A wet mop roller turns on a bearing at its removable end. This part joins that bearing to a standing end cap and backs the cap's push button.

Datum: the bearing's outer side face, on the roller's axis; distances run outward.

- Bearing: bore 10, width 5, lying from 0 to -5; its inner ring is 12.9 across.
- Roller: its end turns at +2.0, with a 19 mm opening.
- Cap: a PC-ABS tube, 23.6 inside and 27.4 outside, ends at +3.8; two opposite slots 8.5 wide, open at that end, let the button's ears out through its wall; the joint must be permanent.
- Button: moves in that tube and is stopped at +3.8.
- Button spring: 7.1 mm inside, presses at +3.8 with about 4 N and must stay centred.
- Side load from the mop: 10 N.
- Water and cleaning agent.
- 200,000 a year.

The stub is welded to the cap, so it is moulded in PC-ABS, which welds well and bears the damp.

A disc 29 mm across and 1.5 mm thick closes the end of the cap's tube. For the weld it covers the rim's full width of 1.9 mm, except at the two slots, and stands 0.8 mm past its outside. It stops the button and clears the turning roller by 0.3 mm. A 6.8 mm pip, 1.5 mm high, keeps the spring in the middle.

An ultrasonic weld between flat faces is weak and uneven, and this joint must be permanent. So the disc carries a pointed ridge, 0.4 mm high and 0.5 mm wide at its foot, which meets the middle of the cap's rim at 25.5 mm across and melts first. A full ring would stop the button's ears 0.4 mm early, so the ridge is two arcs of 130 degrees, which end 1 mm clear of the slots. The welding fixture must therefore set the stub with the ridge's gaps over the slots, to within 5 degrees.

Toward the roller, a shoulder about 12.5 mm across bears on the bearing's inner ring only, so the outer ring turns free. The spigot beyond it is 5.5 mm long. It is 10.06 mm at its root and tapers with the draft, so it enters the ring easily and grips near the shoulder.

A 4.6 mm core from the tip leaves walls of about 2.7 mm, so the spigot does not sink where it must stay round. Everything draws along the axis, without slides.

The model, in FreeCAD:

```python
"""Cap stub. z points outward; the brief's datum, the bearing's outer side face, lies at z = -8.5."""

import math
import FreeCAD as App
import Part
from FreeCAD import Vector

DRAFT = 0.55
BUTTON_D = 23


def drafted(d, z0, z1, draft=DRAFT):
    """A round solid with diameter d at z0, which narrows toward z1 by the draft."""
    h = abs(z1 - z0)
    r1 = d / 2 - h * math.tan(math.radians(draft))
    return Part.makeCone(d / 2, r1, h, Vector(0, 0, z0), Vector(0, 0, z1 - z0))


def plate(d, z0, z1):
    return Part.makeCylinder(d / 2, abs(z1 - z0), Vector(0, 0, min(z0, z1)))


CAP_FLOOR = 4.7

stub = plate(BUTTON_D + 6, -CAP_FLOOR, -CAP_FLOOR - 1.5)

# the ridge for the weld, in two arcs: the cap's slots lie along x, and the button's ears pass between the arcs' ends
ridge = Part.Face(Part.makePolygon([
    Vector(12.5, 0, -CAP_FLOOR),
    Vector(13, 0, -CAP_FLOOR),
    Vector(12.75, 0, 0.4 - CAP_FLOOR),
    Vector(12.5, 0, -CAP_FLOOR),
]))
arc = ridge.revolve(Vector(0, 0, 0), Vector(0, 0, 1), 130)
arcs = [arc.rotated(Vector(0, 0, 0), Vector(0, 0, 1), a) for a in (25, 205)]

stub = stub.multiFuse(arcs + [
    drafted(12.6, -CAP_FLOOR - 1, -8.5, draft=1.2),
    drafted(10.06, -8.5, -14),
    plate(6.8, -CAP_FLOOR, -CAP_FLOOR + 1.5),
])
stub = stub.cut(drafted(4.6, -14, -CAP_FLOOR - 0.5))

result = stub.removeSplitter()
Part.show(result)
```
